- Function: hold a small stepper motor beside a zoom lens, so that its pinion meshes with a gear on the lens.
- Datum: lens axis x = y = 0; z = 0 at the motor's mounting face. A flat aluminium slide plate lies at y = 62 and can be tapped.
- Motor: 20 mm square, 38 mm long, 85 g, axis at x = 38, y = 0. It hangs below z = 0 with its shaft up to z = 15. Pilot 15 x 1.5 mm; M2 threads on a 16 mm square.
- Gear on the lens: tip radius 31.2 mm from z = 9 to 15; its hub has radius 28 mm up to z = 25. It sits on the lens's zoom ring, which turns with it and has radius 22 mm from z = -15 to 28.
- Tooth force: up to 4 N. The mesh must be adjustable by a tenth or two.
- Above: a lens clamp at z = 47.
- Screws must be reachable from the front.
- 150 a year.

Motor face and slide plate are square to each other, so one bend joins them: 2 mm steel, laser-cut, 26 mm wide. The shelf lies between motor and gear, with 7 mm left under the teeth. Its 15.2 mm hole centres the motor, whose 1.5 mm pilot stays within the sheet.

The flange turns up, away from the motor, and ends at z = 30, under the lens clamp. Its two M3 screws sit at z = 22, so a key from the front passes over the shaft's end at 15.

The teeth push the motor away from the lens with about 4 x tan 20° = 1.5 N. That bends the shelf across its 26 mm width, where it is stiff. The M3 holes are 3.4 mm, so the bracket can shift 0.2 mm either way to set the mesh before it is tightened.

The part in OpenSCAD (millimetres):

```openscad
// Zoom bracket. Here the lens axis lies at x = 0, y = -120, and the motor's mounting face at z = 1075.

$fn = 96;
eps = 0.01;

SIDES = [-1, 1];
AXIS_Y = -120;
HEAVY_SHEET = 2;
CLEARANCE_M2 = 2.4;
CLEARANCE_M3 = 3.4;
SLIDE_Y = -58;
MODULE = 0.8;
GEAR_TEETH = 76;
PINION_TEETH = 19;
ZOOM_MOTOR_X = MODULE * (GEAR_TEETH + PINION_TEETH) / 2;
ZOOM_MOTOR_Z = 1075;
NEMA8_HOLES = 16;
WIDTH = 26;

// A hole through a sheet that lies on z = 0.
module drill(d, depth) {
    translate([0, 0, -eps])
        cylinder(d = d, h = depth + 2 * eps);
}

function arc(center, r, from, to, steps = 24) =
    [for (i = [0:steps])
        let (a = from + (to - from) * i / steps)
        center + r * [cos(a), sin(a)]];

// The section of the sheet, bent to an inside radius of one thickness.
module folded(start, corner, top, t) {
    center = corner + [-2 * t, 2 * t];
    polygon(concat(
        [[start, corner[1]]],
        arc(center, 2 * t, -90, 0),
        [[corner[0], top], [corner[0] - t, top]],
        arc(center, t, 0, -90),
        [[start, corner[1] + t]]
    ));
}

difference() {
    translate([ZOOM_MOTOR_X - WIDTH / 2, 0, 0])
        rotate([90, 0, 90])
            linear_extrude(WIDTH)
                folded(AXIS_Y - 13, [SLIDE_Y, ZOOM_MOTOR_Z], ZOOM_MOTOR_Z + 30, HEAVY_SHEET);

    translate([ZOOM_MOTOR_X, AXIS_Y, ZOOM_MOTOR_Z]) {
        drill(15.2, HEAVY_SHEET);

        // Zoom motor screws
        for (i = SIDES, j = SIDES)
            translate([i * NEMA8_HOLES / 2, j * NEMA8_HOLES / 2, 0])
                drill(CLEARANCE_M2, HEAVY_SHEET);
    }

    // Zoom bracket screws
    for (side = SIDES)
        translate([ZOOM_MOTOR_X + side * 6, SLIDE_Y - HEAVY_SHEET, ZOOM_MOTOR_Z + 22])
            rotate([-90, 0, 0])
                drill(CLEARANCE_M3, HEAVY_SHEET);
}
```
